- Job: closes one face of a robot hand's forearm over moving spools and tendons. It comes off by hand for tensioning.
- Datum: forearm axis, z = 0 at its base, y outward.
- Side walls: their edges end at y = 22, with outer faces at x = ±46.5. Magnets, 4 across and 3 thick, lie flush in these edges at x = ±43.4, z = 14 and 103.
- Above: the wrist housing starts at z = 109, with a 93 x 96 outline and R17 corners. The cover continues that outline.
- Inside: the base, 89.4 x 92.4 with R15.2 corners, fills z = 0 to 9. Fixed bars reach y = 46.2.
- Load: handling only. Indoors, beside warm servos.
- 200 a year.

The outline and the bars settle the wall. Between y = 46.2 and the outer face at 48 there is 1.8 mm, so the wall is 1.6 and 0.2 stays free. The same 0.2 clears the base.

PLA, filament printed standing up: the layers run round the forearm, and the shell is open at top and bottom, so it has no roof to bridge. At 200 a year a mould for so plain a shell isn't worth its price.

Four bosses hold magnets opposite those in the side walls, in 4.1 holes 3 deep with 1.4 of plastic behind. The upper pair's undersides slope out of the wall at 45°, to print without support. The lower pair must start at z = 9.4, above the base, so it rises only 2.6 in 5, or 27° from level. That is too flat to print cleanly in the air, so these two get a small support from the bed, which is snapped off afterwards. The edges stop at y = 22.1, so the magnets almost touch. The top ends at 108.7, which leaves an even 0.3 seam, and has a 0.4 chamfer.

CAD program (FreeCAD, mm):

```python
"""Front cover."""

import FreeCAD as App
import Part
from FreeCAD import Vector

WIDTH, DEPTH, CORNER_R, SEAM_Z, SEAM_GAP = 93, 96, 17, 109, 0.3
COVER_WALL = 1.6
SIDE_Y = 22
BASE_Z = 9
RIM_X = 40.5
MAGNET, MAGNET_X, MAGNET_Z = (4, 3), 43.4, (14, 103)
SIDES = (-1, 1)


def footprint(height, inset=0):
    width, depth = WIDTH - 2 * inset, DEPTH - 2 * inset
    box = Part.makeBox(width, depth, height, Vector(-width / 2, -depth / 2, 0))
    corners = [e for e in box.Edges if abs(e.CenterOfMass.z - height / 2) < 0.01]
    return box.makeFillet(CORNER_R - inset, corners)


def magnet_holes(y, way, heights):
    return [
        Part.makeCylinder((MAGNET[0] + 0.1) / 2, MAGNET[1], Vector(s * MAGNET_X, y, z), Vector(0, way, 0))
        for s in SIDES
        for z in heights
    ]


def cover_shell():
    """The cover, with y outward from the forearm's axis and z = 0 at its base."""
    edge = SIDE_Y + 0.1
    top = SEAM_Z - SEAM_GAP
    part = footprint(top)
    part = part.makeChamfer(0.4, [e for e in part.Edges if e.CenterOfMass.z > top - 0.01])
    part = part.cut(footprint(SEAM_Z, COVER_WALL))
    part = part.common(Part.makeBox(2 * WIDTH, DEPTH - edge, SEAM_Z, Vector(-WIDTH, edge, 0)))
    bosses = []
    for s in SIDES:
        for z in MAGNET_Z:
            boss = [(s * (WIDTH / 2 - 1), z + 3.2), (s * RIM_X, z + 3.2), (s * RIM_X, z - 2), (s * (WIDTH / 2 - 1), max(z - 7, BASE_Z + 0.4))]
            wire = Part.makePolygon([Vector(x, edge, h) for x, h in boss + boss[:1]])
            bosses.append(Part.Face(wire).extrude(Vector(0, MAGNET[1] + 1.4, 0)))
    part = part.multiFuse(bosses).removeSplitter()
    return part.cut(magnet_holes(edge, 1, MAGNET_Z))


result = cover_shell()
Part.show(result)
```
